When the screen of a hand printing press is raised, this part on the arm's tail comes down on the head of an upright M6 bolt and ends the lift. The bolt stands 34 mm behind the arm's pivot, and its head, 10 mm across flats, is set between 31.7 mm below the pivot for a 35 degree lift and 46.4 mm below for 60 degrees; it should be loaded near its middle at every setting. The part sits on the arm's flat end, 37 mm behind the pivot, 40 mm wide and 25 mm high about the arm's axis, must clear a plate 61 mm behind the pivot, and takes up to 940 N, indoors, in 8,000 presses a year.

A plain corner on the tail would wander across the bolt's head as the setting changes, and bend the bolt. Here the contact edge is an arc of 39 mm radius, centred 23 mm behind the pivot and 25 mm above the arm's axis. Its lowest point stays 33.2 to 34.0 mm behind the pivot from 35 to 60 degrees, so it always meets the middle of the head. The arc covers 27 to 62 degrees, a little more than the settings need.

It is blanked from 4 mm S235 and welded on edge to the arm's end. The worst case is 60 degrees, where 940 N acts 14.5 mm from the middle of the root. That 13.6 N m on 4 x 18.7 mm of contact gives about 58 MPa in bending.

The tip is rounded to 2.5 mm. It swings at 59 mm from the pivot and so passes the plate with 2 mm to spare.

The part in FreeCAD (millimetres):

```python
"""Stop cam."""

import FreeCAD as App
import Part
from FreeCAD import Vector
from math import cos, radians, sin, tan

PLATE = 4
ARM_TAIL = 37
CAM_AT, CAM_R, CAM_FROM, CAM_TO, CAM_TOP = (23, 25), 39, 27, 62, 11.5  # arc centred behind and above the pivot, and the lifts it spans


def cam_outline():
    """x runs back from the pivot. The arc bears on the middle of the up-stop's head at every setting."""
    low, high = radians(CAM_FROM), radians(CAM_TO)
    middle, out = (low + high) / 2, CAM_R / cos((high - low) / 2)
    x, y = CAM_AT[0] + out * sin(middle), CAM_AT[1] - out * cos(middle)
    return [(ARM_TAIL, y - (x - ARM_TAIL) * tan(low), 1.5), (x, y, CAM_R), (x + (CAM_TOP - y) / tan(high), CAM_TOP, 2.5), (ARM_TAIL, CAM_TOP, 2)]


def outline(corners):
    points = [Vector(x, y, 0) for x, y, r in corners]
    arcs = []
    for i, (x, y, r) in enumerate(corners):
        p = points[i]
        back = (points[i - 1] - p).normalize()
        ahead = (points[(i + 1) % len(points)] - p).normalize()
        half = back.getAngle(ahead) / 2
        inward = (back + ahead).normalize()
        start, end = p + back * (r / tan(half)), p + ahead * (r / tan(half))
        arcs.append((start, p + inward * (r / sin(half) - r), end))
    edges = []
    for i, (start, mid, end) in enumerate(arcs):
        edges.append(Part.Arc(start, mid, end).toShape())
        edges.append(Part.LineSegment(end, arcs[(i + 1) % len(arcs)][0]).toShape())
    return Part.Face(Part.Wire(edges))


corners = cam_outline()
thickness = PLATE

plate = outline(corners).extrude(Vector(0, 0, thickness))

result = plate
Part.show(result)
```
